A coiled air hose and a coiled sensor lead hang from a robot's wrist down to its gripper. They need a fixed point beside the wrist where both can be unplugged.

The wrist's side wall is flat and upright and has two M6 threads, one 44 mm above the other. Datum is midway between them. The wall ends 20 mm in front of the datum. The air union belongs 126 mm in front and 26 mm below, the electric socket 124 mm in front and 76 mm below. Both are bulkhead fittings with an M16 thread, a 20 mm hexagon and a nut behind, and both point sideways, square to the wall. The gripper turns underneath, with its top 160 mm below the datum. Together the two coils can pull sideways with 60 N. Bags and dust brush past. 200 a year.

Both fittings point square to the wall, so everything lies in one plane and a flat plate will do: no bend, one laser cut, then tumbled and painted.

The coils can pull either way. Toward the wall, the 60 N act 106 mm beyond the wall's end. Away from it, the plate bends at its two screws, which is worse: the lever is 126 mm, and the holes leave 64 - 2 x 6.6 = 50.8 mm of the width. That is 7.6 N m. At 4 mm thickness it makes 7,560 / 135 = 56 MPa, under a quarter of the 235 MPa at which mild steel yields, and the bulkhead nuts still find plenty of thread.

The plate is 64 mm wide at the wall, then widens downward to take the socket below the union. The two holes are 16.3 mm and 50 mm apart, so a spanner fits round each 20 mm hexagon. Two 6.6 mm holes take the wall's screws. The plate ends 100 mm below the datum. All corners are rounded, by 6 to 20 mm.

That leaves 16 mm of steel under the socket's hole, and 60 mm of air above the gripper. A tail below the socket would carry nothing. If it ran down to 150 mm below the datum, the turning gripper could catch the slack lead or a finger in the 10 mm under it.

The model, in CadQuery:

```python
"""Hose bracket. The origin is the datum, on the wall's face; x points up, y to the front and z away from the wall."""

import cadquery as cq

CLEAR = {4: 4.5, 6: 6.6, 8: 9, 10: 11, 12: 13.5, 16: 17.5, 20: 22}

HOSE_BRACKET_PITCH = 44
AIR_INLET_D = 16
# It ends close under the socket, well clear of the turning gripper
HOSE_BRACKET = [(-32, -12, 6), (32, -12, 6), (32, 132, 12), (-8, 146, 12), (-46, 146, 12), (-100, 139, 6), (-100, 107, 6), (-62, 104, 20), (-32, 50, 20)]
HOSE_BRACKET_T, HOSE_HOLE, SOCKET_HOLE = 4, (-26, 126), (-76, 124)

part = cq.Workplane("XY").polyline([(x, y) for x, y, _ in HOSE_BRACKET]).close().extrude(HOSE_BRACKET_T)
for x, y, radius in HOSE_BRACKET:
    part = part.edges(cq.selectors.NearestToPointSelector((x, y, HOSE_BRACKET_T / 2))).fillet(radius)

result = (
    part.faces(">Z")
    .workplane(origin=(0, 0, 0))
    .rarray(HOSE_BRACKET_PITCH, 1, 2, 1)
    .hole(CLEAR[6])
    .pushPoints([HOSE_HOLE, SOCKET_HOLE])
    .hole(AIR_INLET_D + 0.3)
)
```
